This is the glowing left eye of a toy dinosaur for children from three years. It fills an opening in the head and spreads the light of one lamp.

Take the lamp's axis as datum, and count heights outward from a plane that we call the rim. It turns 0.12 mm inward for each millimetre toward the snout, and lies about 1.5 mm below the edge of the eyelid.
- Opening: a rounded oval, about 34 mm long and 27 mm high.
- Inside the head, a flat seat 2.2 mm wide surrounds the opening, 1.8 mm below the rim.
- Lamp: a 3 mm LED, 5.2 mm long, with a 3.8 mm collar at its foot. It stands on the axis with its foot 6 mm below the rim, and shines outward.
- The eye must look round from outside, and must not be pushed in or pulled out by fingers.
- It has to survive drops onto a hard floor.

We need 100,000 left eyes a year.

The eye has to pass light and take knocks, so it is injection moulded in polycarbonate. It bulges 5.5 mm above the rim. Its wall is 1.5 mm at the edge and near the crown, and about 2 mm on the shoulder between them.

It goes in from inside the head. A flange reaches 1.7 mm past the outline, within the 2.2 mm seat, so the eye cannot be pulled out through its opening. The flange is 1.3 mm thick and offers a flat face for glue, which alone resists a push inward.

A socket stands behind the crown and holds the lamp on its axis. Its 3.1 mm bore takes the 3 mm LED, and its foot ends 5 mm below the rim, where it meets the LED's 1 mm collar. The LED is loose in the bore, so glue at the collar has to keep it in. The bore stops 2 mm under the crown, so the lamp stays covered. The mould parts under the flange, and socket and hollow are formed from behind.

CAD program (CadQuery, mm):

```python
"""Left eye. z points outward, y up and x away from the snout. The lamp's axis is at x = 2, y = 225.5, and the rim's plane crosses it at z = 36.5."""

import cadquery as cq
from math import atan2, cos, dist, pi, radians, sin, tan

WALL = 1.8
DRAFT = 0.6  # degrees, on the socket; its bore has a quarter of that
GAP = 0.15  # from the outline of the opening to the eye
EYE_CENTRE, EYE_Z, EYE_TOE_IN, EYE_BULGE = (2, 225.5), 36.5, 0.12, 5.5
EYE_OUTLINE = [(19, 224), (15, 231), (8, 236.5), (-1, 239), (-9.5, 237.5), (-14, 233.5), (-15, 228), (-13, 220.5), (-7, 214.5), (2, 212), (10, 214), (16, 218.5)]


def glide(rows, knots, at):
    """The row at a place between the knots, on a smooth curve through all rows."""
    k = min(max(sum(knot <= at for knot in knots) - 1, 0), len(knots) - 2)
    step = knots[k + 1] - knots[k]
    t = min(max((at - knots[k]) / step, 0), 1)

    def slope(i, column):
        sides = [(knots[j + 1] - knots[j], rows[j + 1][column] - rows[j][column]) for j in (i - 1, i) if 0 <= j < len(rows) - 1]
        return sum(rise / run ** 2 for run, rise in sides) / sum(1 / run for run, _ in sides)

    return [(1 + 2 * t) * (1 - t) ** 2 * a + t * t * (3 - 2 * t) * b + step * t * (1 - t) * ((1 - t) * slope(k, c) - t * slope(k + 1, c))
            for c, (a, b) in enumerate(zip(rows[k], rows[k + 1]))]


def table(rows, x):
    """The second column of a table at x in its first."""
    return glide(rows, [r[0] for r in rows], x)[1]


def even(rows, count):
    """So many points at even steps along the closed curve through the given ones."""
    rows = [rows[-1], *rows, *rows[:2]]
    knots = [0]
    for a, b in zip(rows, rows[1:]):
        knots.append(knots[-1] + dist(a, b))
    first, last = knots[1], knots[-2]
    return [glide(rows, knots, first + (last - first) * k / count) for k in range(count)]


def toward(outline, centre, inner):
    """For each point of an outline, where its spoke to the centre crosses an inner loop."""
    bearings = sorted((atan2(y - centre[1], x - centre[0]), dist((x, y), centre)) for x, y in even(inner, 90))
    bearings = [(a + turn, r) for turn in (-2 * pi, 0, 2 * pi) for a, r in bearings]
    turns = [atan2(p[1] - centre[1], p[0] - centre[0]) for p in outline]
    return [(centre[0] + table(bearings, a) * cos(a), centre[1] + table(bearings, a) * sin(a)) for a in turns]


def between(outer, inner, share):
    return [(a[0] + (b[0] - a[0]) * share, a[1] + (b[1] - a[1]) * share) for a, b in zip(outer, inner)]


def inset(outline, by):
    """An anticlockwise loop of close points, moved inward."""
    ways = [cq.Vector(a[1] - b[1], b[0] - a[0], 0).normalized() for a, b in zip([outline[-1], *outline], [*outline[1:], outline[0]])]
    return [(p[0] + by * n.x, p[1] + by * n.y) for p, n in zip(outline, ways)]


def hoop(ring):
    return cq.Wire.assembleEdges([cq.Edge.makeSpline(ring, periodic=True, parameters=list(range(len(ring) + 1)))])


def dome(rings, ruled=False):
    """A solid lofted through closed rings, of which the first and the last are flat."""
    return cq.Solid.makeLoft([hoop(ring) for ring in rings], ruled)


def cone(x, y, d, z0, z1, draft=DRAFT):
    """Round, d across at z0, and wider toward z1 by the draft (narrower if that is negative)."""
    far = d / 2 + (z1 - z0) * tan(radians(draft))
    return cq.Solid.makeCone(d / 2, far, z1 - z0, cq.Vector(x, y, z0), cq.Vector(0, 0, 1))


def oval(length, width, count=24):
    return [(length / 2 * cos(2 * pi * k / count), width / 2 * sin(2 * pi * k / count)) for k in range(count)]


def eye_level(x):
    return EYE_Z + EYE_TOE_IN * (x - EYE_CENTRE[0])


def eye_skin(wall=0.0):
    """With wall: the room inside."""
    outline = inset(even(EYE_OUTLINE, 36), GAP + wall)
    round_top = toward(outline, EYE_CENTRE, [(EYE_CENTRE[0] + x, EYE_CENTRE[1] + y) for x, y in oval(2.4, 2)])
    rows = [(0, -4.5), (0.005, -3), (0.01, -1.5), (0.025, 0), *[(s, EYE_BULGE * (1 - (1.07 - s) ** 2 / 1.1)) for s in (0.11, 0.22, 0.35, 0.5, 0.66, 0.83, 1)]]
    return dome([[cq.Vector(x, y, eye_level(x) - wall + rise) for x, y in between(outline, round_top, share)] for share, rise in rows])


rim = inset(even(EYE_OUTLINE, 36), -1.7)
flange = dome([[cq.Vector(x, y, eye_level(x) + z) for x, y in rim] for z in (-WALL - 2, -WALL)], True)

# all that lies below the parting, which is parallel to the rim's plane
parting = cq.Plane(origin=(*EYE_CENTRE, EYE_Z - WALL - 1.3), xDir=(1, 0, EYE_TOE_IN), normal=(-EYE_TOE_IN, 0, 1))
below = cq.Workplane(parting).rect(80, 80).extrude(-20)

# the socket stands past the parting and ends within the wall of the crown
socket = cone(*EYE_CENTRE, 5.2, EYE_Z - 5, EYE_Z + 4.5)
bore = cone(*EYE_CENTRE, 3.1, EYE_Z - 5, EYE_Z + 3.5, -DRAFT / 4)

result = (
    cq.Workplane(obj=eye_skin())
    .union(cq.Workplane(obj=flange))
    .cut(below)
    .cut(cq.Workplane(obj=eye_skin(1.5)))
    .union(cq.Workplane(obj=socket))
    .cut(cq.Workplane(obj=bore))
)
```
